Two elastic cords, 5 mm thick, run down over the knee of our lifting suit. Below the kneecap they must stay where they are, 20 degrees to each side of the front, while they slide lengthwise with every squat. Design the piece that guides them on the knee wrap.

Heights are along the leg from the sole. The wrap's front reaches from 396 mm to the rim of the kneecap's opening at 454 mm. It has a radius of about 59 mm over its face. A cloth tie 10 mm wide joins the two cords, and must find room between your piece and that rim.

Each cord pulls up to 60 N along itself. The wearer kneels now and then, so nothing hard is wanted. Cords get replaced, and have to be threaded through by hand. We use 40 a year.

One soft patch guides both cords if it is stitched down on each side of them. I use PU-coated nylon, 1 mm thick, which gives under a kneeling man and doesn't fray where it is laser-cut.

Each tunnel stands 6 mm high inside, over a cord of 5 mm. That leaves the cord free to slide, and a new one can be pushed through.

The patch goes 60 degrees to each side of the front, so there is a broad land outside each cord as well as between them, and the stitches have somewhere to sit. It reaches from 400 to 441 mm. That keeps it 4 mm above the wrap's edge and leaves 13 mm below the rim, enough for the 10 mm tie.

Eighteen holes of 4 mm perforate the three lands, all clear of the tunnels.

The part in CadQuery (millimetres):

```python
"""Lower knee patch."""

import math
import cadquery as cq

KNEE = 490
FRONT = -90
LOWER_WRAP = [(375, 56), (KNEE, 60)]
WEB = 1
TAPE = 0.5
LAMINATE = 1.5
GRIP = 0.3                                   # belt, wraps and cuffs press this far into the body
LEG_STEP = 20
LOWER_PATCH = (400, 441)
DOT_D, DOT_PITCH, DOT_BEARINGS, DOT_COLUMNS = 4, 11, (-40, 0, 40), (-4, 4)
CORD_D = 5
CORD_BEARING = 20
CORD_UP = CORD_D / 2 + TAPE + 0.2            # a knee cord's centre above the wrap


def skin(rows, bearing, z, lift=0.0):
    """The plane that touches the body at that bearing and height: x runs round it, y up, z outward."""
    (z0, r0), (z1, r1) = rows
    r = r0 + (r1 - r0) * (z - z0) / (z1 - z0) - GRIP
    c, s = math.cos(math.radians(bearing)), math.sin(math.radians(bearing))
    normal = cq.Vector(c * (z1 - z0), s * (z1 - z0), r0 - r1).normalized()
    return cq.Plane(cq.Vector(r * c, r * s, z) + normal * lift, cq.Vector(-s, c, 0), normal)


def at(pad, x=0.0, y=0.0, h=0.0):
    """A plane beside another: shifted in it."""
    return cq.Plane(pad.toWorldCoords((x, y, h)), pad.xDir, pad.zDir)


def upright(pad):
    """The plane through a pad's origin that stands square across it."""
    return cq.Plane(pad.origin, normal=pad.xDir)


def meet(*planes):
    a, b, c = (p.zDir for p in planes)
    u, v, w = (p.zDir.dot(p.origin) for p in planes)
    return (b.cross(c) * u + c.cross(a) * v + a.cross(b) * w) * (1 / a.dot(b.cross(c)))


def rung(f, g, low, high):
    """The line where two planes meet, from the high edge to the low one."""
    return tuple(meet(f, g, cq.Plane((0, 0, z))) for z in (high, low))


def band(rows, bearings, low, high, lift=0.0):
    """Rungs of a panel that goes round the body, between two edges."""
    faces = [skin(rows, b, rows[0][0], lift) for b in bearings]
    cuts = [(faces[0], upright(faces[0])), *zip(faces, faces[1:]), (faces[-1], upright(faces[-1]))]
    return [rung(f, g, low, high) for f, g in cuts]


def pattern(rungs, thickness, ease=12.0):
    """Rounds each rung into a fold as soft as its neighbours allow, and follows the cloth's two edges through the folds."""
    normals = [(b - a + d - c).cross(c + d - a - b).normalized() for (a, b), (c, d) in zip(rungs, rungs[1:])]
    runs = [[(*rungs[0], normals[0])]]
    for k in range(1, len(rungs) - 1):
        (left, right), before, after = rungs[k], normals[k - 1], normals[k]
        width = (right - left).Length
        axis = (right - left).normalized()
        angle = math.atan2(before.cross(after).dot(axis), before.dot(after))
        edges = [[rungs[k + way][s] - rungs[k][s] for s in (0, 1)] for way in (-1, 1)]
        room = min((axis.cross(e).Length - 1.1 * thickness) / 2 for pair in edges for e in pair)
        setback = min(room, ease)
        inward = math.copysign(setback / math.tan(abs(angle) / 2), angle)
        centre = left - before.cross(axis) * setback + before * inward
        drift = [[axis.dot(e) * setback / axis.cross(e).Length for e in pair] for pair in edges]
        bend = []
        for f in (0, 0.25, 0.5, 0.75, 1):
            normal = before * math.cos(f * angle) + axis.cross(before) * math.sin(f * angle)
            ends = [
                centre - normal * inward + axis * (s * width + drift[0][s] * (1 - f) ** 2 + drift[1][s] * f * f)
                for s in (0, 1)
            ]
            bend.append((*ends, normal))
        runs[-1].append(bend[0])
        runs += [bend, [bend[-1]]]
    runs[-1].append((*rungs[-1], normals[-1]))
    return runs


def draped(runs, thickness):
    """The solid of a pattern: flats and rolled folds of one thickness."""
    def corners(left, right, n):
        half = n * (thickness / 2)
        return [left - half, right - half, right + half, left + half]

    def flat(points):
        return cq.Face.makeFromWires(cq.Wire.makePolygon(points, close=True))

    faces = [flat(corners(*row)) for row in (runs[0][0], runs[-1][-1])]
    for run in runs:
        rails = list(zip(*(corners(*row) for row in run)))
        if len(run) == 2:
            faces += [flat([*a, *b[::-1]]) for a, b in zip(rails, rails[1:] + rails[:1])]
        else:
            rails = [cq.Edge.makeSpline(list(r), parameters=list(range(len(r)))) for r in rails]
            faces += [cq.Face.makeRuledSurface(a, b) for a, b in zip(rails, rails[1:] + rails[:1])]
    return cq.Solid.makeSolid(cq.Shell.makeShell(faces))


def cloth(rungs, thickness, ease=12.0, dots=()):
    """A cloth piece as worn, with dots cut out where planes say."""
    piece = cq.Workplane(obj=draped(pattern(rungs, thickness, ease), thickness))
    for dot in dots:
        piece = piece.cut(cq.Workplane(dot).circle(DOT_D / 2).extrude(1.5 * thickness, both=True))
    return piece


wrap = LOWER_WRAP
edges = LOWER_PATCH
rows = 3

lift, crown = LAMINATE + WEB / 2, CORD_UP + CORD_D / 2 + 0.3
bearings = list(range(FRONT - 60, FRONT + 60 + 1, LEG_STEP))
rungs = band(wrap, bearings, *edges, lift)
for bearing in (FRONT + CORD_BEARING, FRONT - CORD_BEARING):
    face, k = skin(wrap, bearing, KNEE, lift), bearings.index(bearing) + 1
    tunnel = [at(face, x, 0, h) for x, h in ((-5.2, 0), (-2.7, crown), (2.7, crown), (5.2, 0))]
    rungs[k:k] = [rung(p, upright(p), *edges) for p in tunnel]
dots = [
    at(skin(wrap, FRONT + b, edges[0] + 8 + k * DOT_PITCH, lift), x)
    for b in DOT_BEARINGS for x in DOT_COLUMNS for k in range(rows)
]

result = cloth(rungs, WEB, 3, dots)
```
